Please design the cover that keeps stones and mud off the axle nut in the outer wheels of a tracked robot. Each robot has 14, so 840 a year.

It lies on the wheel's flat web. From that face, the axle's end stays 0.5 mm below and the wheel's rim stands 8 mm above, on a diameter of at least 112 mm. The nut's pocket is 36 mm across. Four M5 threads lie on a 58 mm circle. Windows that let mud out of the wheel begin at a radius of 37.5 mm and must stay open.

Nothing may stand out beyond the rim, where rubble scrapes past. The cover carries no working load, only knocks, and it comes off whenever a wheel is changed.

A flat disc is enough, since the axle already ends below the web. There is nothing to dish over and so no forming step.

I cut it by laser from 4 mm S235, tumble off the edges and powder coat it. With an M5 button head of 2.75 mm on top, the stack is 6.75 mm high. That stays 1.25 mm inside the rim, so rubble meets the wheel first.

The diameter is 72 mm. Its edge lies at a radius of 36 mm, 1.5 mm short of the windows, and leaves 4.25 mm of metal outside the screw holes. Four 5.5 mm holes on the 58 mm circle match the wheel. Both faces are alike, so it can't be fitted the wrong way round.

CAD program (CadQuery, mm):

```python
"""Wheel cap."""

import cadquery as cq

CLEAR = {3: 3.4, 4: 4.5, 5: 5.5, 6: 6.6, 8: 9, 10: 11, 12: 13}  # clearance holes
CAP_D = 72
CAP_CIRCLE = 58
CAP_T = 4


diameter = CAP_D
screw_circle = CAP_CIRCLE

disc = (
    cq.Workplane("XY")
    .circle(diameter / 2)
    .extrude(CAP_T)
    .faces(">Z")
    .workplane(origin=(0, 0, CAP_T))
    .polarArray(screw_circle / 2, 45, 360, 4)
    .hole(CLEAR[5])
)

result = disc
```
